Needed: the rear shell of a toy robot's head, which joins the head to the neck and holds a sensor board.

Datum: the seam with the face at z = 0, back toward -z, y up, centred on a 50 x 30 mm outline with 4.5 mm corners.
- Neck: a pin 7 mm thick enters from below at x = -10, z = -5. Its barbs spread from 8.4 to 9.3 mm above the head's underside. Lifting the 0.5 kg robot by the head pulls on it with 5 N.
- Face: four hooks at x = ±18 on the long sides, 4 mm wide, catch 2.1 mm behind the seam and reach 0.35 mm into the wall.
- Board: 44 x 23 x 1.6 mm, its rear at z = 1.4, with 2 mm holes at (±19.5, 7). The face presses it back.
- Lead: 2.8 mm thick, leaving rearward at (0, -6), with a 5 mm crimped stop to take a pull.
- Other kit pieces should plug into the top and back on a 20 mm spacing.
- 20,000 a year.

The neck pin sets the depth. Its hole needs a full wall round it at z = -5, so the shell is 10 mm deep. The hole's wall is 8.3 mm long and open beyond that, so the barbs spread behind its end and carry the 5 N. A matching hole at x = +10 keeps the head on the building grid. Shallower holes, 5.5 mm deep, serve the top and back.

ABS is injection moulded, with two slides for the top and bottom holes and the hook windows. The side walls are 1.3 mm thick and thin to 0.95 mm near the seam, so that the rim springs over the face's hooks.

Four posts carry the board at z = 1.4. Two of them have 1.8 mm pins for its holes. Both pins stand above the middle, so the board fits only one way up.

The lead passes through a 3 mm hole in a short sleeve. Its crimped stop bears on the sleeve's end, so a tug reaches the shell and not the solder.

The part in CadQuery (millimetres):

```python
"""Head back."""

import math
import cadquery as cq

PITCH = 10  # from hole to hole, and the section of every rod
HALF = PITCH / 2
BORE = 7  # in the middle of a hole
MOUTH, MOUTH_DEPTH = 7.9, 1  # the step at each end of a hole, for the pins' collars and barbs
TUBE = 9.4
DRAFT, CORE_DRAFT = 0.6, 1  # of walls, and of holes, pegs and pockets
PLAY = 0.2
LEAD_IN = 0.3
WALL, GREY_WALL = 1.6, 1.3
RIM_WALL, RIM_DEPTH = 0.95, 6  # a grey shell's rim is thinned, to spring over the hooks
HOOK_W = 4
HOOK_CATCH = 2.1
HOOK_L = 3.6
PCB_T = 1.6
LEAD = 2.8
HEAD = (50, 30)
HEAD_R = 4.5
HEAD_BACK = 10
HEAD_HOOK_X, HEAD_LEAD_Y = 18, -6
SENSOR_Z = 3
SENSOR_POSTS, SENSOR_PIN = (39, 14), 1.8  # two of the four posts have a pin that locates the board
SIDES = (1, -1)
SLOPE = math.tan(math.radians(DRAFT))


def turned(*outline):
    """A solid of revolution about z, from its (r, z) outline."""
    return cq.Workplane("XZ").polyline(outline).close().revolve(360, (0, 0, 0), (0, 1, 0))


def drafted(x0, x1, y0, y1, z0, z1, radius=0, draft=DRAFT):
    """A block that has these sides at z0 and narrows by the draft toward z1."""
    outline = cq.Sketch().rect(abs(x1 - x0), abs(y1 - y0))
    if radius:
        outline = outline.vertices().fillet(radius)
    plane = cq.Plane(origin=((x0 + x1) / 2, (y0 + y1) / 2, z0), xDir=(1, 0, 0), normal=(0, 0, z1 - z0))
    return cq.Workplane(plane).placeSketch(outline).extrude(abs(z1 - z0), taper=draft)


def post(diameter, z0, z1, draft=DRAFT):
    """A round boss that narrows by the draft from z0 toward z1."""
    return turned((0, z0), (diameter / 2, z0), (diameter / 2 - abs(z1 - z0) * math.tan(math.radians(draft)), z1), (0, z1))


def bore(depth):
    """The radius of a building hole, so far below its face."""
    return BORE / 2 + (HALF - depth) * math.tan(math.radians(CORE_DRAFT if depth < HALF else DRAFT))


HOLE_MOUTH = [(MOUTH / 2 + 0.05, 1), (MOUTH / 2 - 0.05, -MOUTH_DEPTH), (bore(MOUTH_DEPTH), -MOUTH_DEPTH)]  # (r, z), with the face at z = 0


def socket(depth):
    """A blind building hole that goes so deep below z = 0."""
    knee = [(BORE / 2, -HALF)] if depth > HALF + 1 else []
    return turned((0, 1), *HOLE_MOUTH, *knee, (bore(depth), -depth), (0, -depth))


def shell_body(size, radius, z):
    """A shell's outside, from the seam to z."""
    return drafted(-size[0] / 2, size[0] / 2, -size[1] / 2, size[1] / 2, 0, z, radius)


def shell_room(size, radius, wall, z):
    return shell_body((size[0] - 2 * wall, size[1] - 2 * wall), radius - wall, z)


def grey_room(size, radius, floor):
    """A grey shell's inside, with its thinned rim."""
    return shell_room(size, radius, GREY_WALL, floor).union(shell_room(size, radius, RIM_WALL, -RIM_DEPTH))


def saddle(length, depth):
    """The wall round a side hole along y, carried down to the floor depth below its axis."""
    r = TUBE / 2
    return (
        cq.Workplane("XZ")
        .moveTo(-r, 0)
        .threePointArc((0, r), (r, 0))
        .lineTo(r + depth * SLOPE, -depth)
        .lineTo(-r - depth * SLOPE, -depth)
        .close()
        .extrude(length / 2, both=True)
        .intersect(drafted(-PITCH, PITCH, -length / 2, length / 2, -depth, r))
    )


HEAD_HOLE_DEPTH, NECK_GRIP, SLEEVE_TOP = 5.5, 8.3, -7.2  # the lower holes are open behind, for a pin's barbs
SENSOR_PINS = [(side * SENSOR_POSTS[0] / 2, SENSOR_POSTS[1] / 2) for side in SIDES]  # both above the middle, so the board goes in one way only

floor, side = WALL - HEAD_BACK, HEAD[1] / 2

room = grey_room(HEAD, HEAD_R, floor)
for s, length in zip(SIDES, (HEAD_HOLE_DEPTH + 1.3, NECK_GRIP)):
    for x in (-PITCH, PITCH):
        room = room.cut(saddle(length, HALF).translate((x, s * (side - length / 2), -HALF)))
for x in (-PITCH, PITCH):
    room = room.cut(post(TUBE + PLAY, floor, HEAD_HOLE_DEPTH + 1.2 - HEAD_BACK, CORE_DRAFT).translate((x, 0, 0)))

shell = shell_body(HEAD, HEAD_R, -HEAD_BACK).faces("<Z").edges().fillet(0.6).cut(room)
for s, depth in zip(SIDES, (HEAD_HOLE_DEPTH, PITCH - 0.5)):
    for x in (-PITCH, PITCH):
        shell = shell.cut(socket(depth).rotate((0, 0, 0), (1, 0, 0), -90 * s).translate((x, s * side, -HALF)))
for x in (-PITCH, PITCH):
    shell = shell.cut(socket(HEAD_HOLE_DEPTH).rotate((0, 0, 0), (1, 0, 0), 180).translate((x, 0, -HEAD_BACK)))

# the windows for the face's hooks
windows = (
    cq.Workplane("XY", origin=(0, 0, 0.05 - HOOK_CATCH))
    .rarray(2 * HEAD_HOOK_X, HEAD[1], 2, 2)
    .rect(HOOK_W + 0.4, 2 * RIM_WALL + 0.2)
    .extrude(-(HOOK_L - HOOK_CATCH + 0.2))
)
shell = shell.cut(windows)

for x in SIDES:  # posts under the board
    for y in SIDES:
        shell = shell.union(
            post(3.2, floor, SENSOR_Z - PCB_T).translate((x * SENSOR_POSTS[0] / 2, y * SENSOR_POSTS[1] / 2, 0))
        )
pin = turned((0, 0), (SENSOR_PIN / 2, 0), (SENSOR_PIN / 2, PCB_T), (SENSOR_PIN / 2 - LEAD_IN, PCB_T + 0.8), (0, PCB_T + 0.8))
for at in SENSOR_PINS:
    shell = shell.union(pin.translate((*at, SENSOR_Z - PCB_T)))

# a sleeve for the lead, on which its stop bears
shell = shell.union(post(LEAD + 2.8, floor, SLEEVE_TOP).translate((0, HEAD_LEAD_Y, 0)))
shell = shell.cut(post(LEAD + 0.2, -HEAD_BACK, SLEEVE_TOP).translate((0, HEAD_LEAD_Y, 0)))

result = shell
```
